We need the front wall of a dough mixer's head, the box that hides the chains above the bowl. Datum: bowl axis, y rearward, z up from the underside of the 6 mm head floor, which is welded inside the wall. The rear wall, 320 mm wide outside and 3 mm thick, meets it at y 245. Inside, a wire tray 200 mm wide reaches forward to y −30. Outside, a guard of 8 mm wire swings up past it: its front rail is 250 mm wide at y −57, with straight wings back to x ±186, y 55. A plastic cover sits on the top edge at z 119, held by an M5 rivet nut (7 mm hole) each side at y 150, z 111. Each side also carries a guard stop on an M6 screw at y 125, z 66, loaded with 110 N, 26 mm out. Two M5 wire clips go on the left at z 22, y 105 and 222. Yearly need: 2,000.

The guard decides the plan. Square front corners at x ±160 would stand in the way of its wings, so the wall has a 200 mm front and two cheeks at 28 degrees to the sides, nearly parallel to the wings and about 25 mm inside them. The tray still fits behind the front.

The wall is one strip of 3 mm mild steel, laser cut with its holes and folded four times, then welded to floor and rear wall and powder coated. Separate front, cheeks and sides would need four more visible seams. Every bend has the same 3 mm inside radius, so one tool folds them all.

The strip is 119 mm high all round, up to the cover's seat. The stops get 6.6 mm clearance holes and the clips 5.5 mm. The holes for the wire clips are in the left side only.

CAD program (CadQuery, mm):

```python
"""Head nose."""

import math
import cadquery as cq

CLEAR_M5 = 5.5
CLEAR_M6 = 6.6
FOOT_H = 45
BASE_H = 140
COLUMN_H = 345
WALL_T = 3
HEAD_W, HEAD_H, HEAD_FRONT, NOSE_W, CHEEK_ANGLE = 320, 119, -42, 200, 28
HEAD_SEAM_Y = 245
BASE_TOP = FOOT_H + BASE_H
HEAD_Z = BASE_TOP + COLUMN_H
COVER_SCREW_Y = (150, 440)
COVER_SCREW_DROP = 8
RIVET_NUT_D = 7
WIRE_D = 8
PIVOT_Z = 606
PIN_Y = 125
PIN_D = 12
PIN_Z = PIVOT_Z - (WIRE_D + PIN_D) / 2
WALL_CLIPS = [(222, 22), (105, 22)]


def tan(degrees):
    return math.tan(math.radians(degrees))


def holes(x, diameter, points):
    """Cutters for holes through the side wall at x, with points as (y, z)."""
    return (
        cq.Workplane("YZ", origin=(x, 0, 0))
        .pushPoints(points)
        .circle(diameter / 2)
        .extrude(15, both=True)
    )


CHEEK_Y = HEAD_FRONT + (HEAD_W - NOSE_W) / 2 / tan(CHEEK_ANGLE)
NOSE_LINE = [
    (-HEAD_W / 2, HEAD_SEAM_Y),
    (-HEAD_W / 2, CHEEK_Y),
    (-NOSE_W / 2, HEAD_FRONT),
    (NOSE_W / 2, HEAD_FRONT),
    (HEAD_W / 2, CHEEK_Y),
    (HEAD_W / 2, HEAD_SEAM_Y),
]
SIDES = (-1, 1)

# A folded strip, open at the top, the bottom and the rear seam
part = (
    cq.Workplane("XY")
    .polyline(NOSE_LINE)
    .close()
    .extrude(HEAD_H)
    .edges("|Z and (not >Y)")
    .fillet(2 * WALL_T)
    .faces("<Z or >Z or >Y")
    .shell(-WALL_T)
)

for side in SIDES:
    wall = side * HEAD_W / 2
    part = part.cut(holes(wall, CLEAR_M6, [(PIN_Y, PIN_Z - HEAD_Z)]))
    part = part.cut(holes(wall, RIVET_NUT_D, [(COVER_SCREW_Y[0], HEAD_H - COVER_SCREW_DROP)]))
part = part.cut(holes(-HEAD_W / 2, CLEAR_M5, WALL_CLIPS))

result = part
```
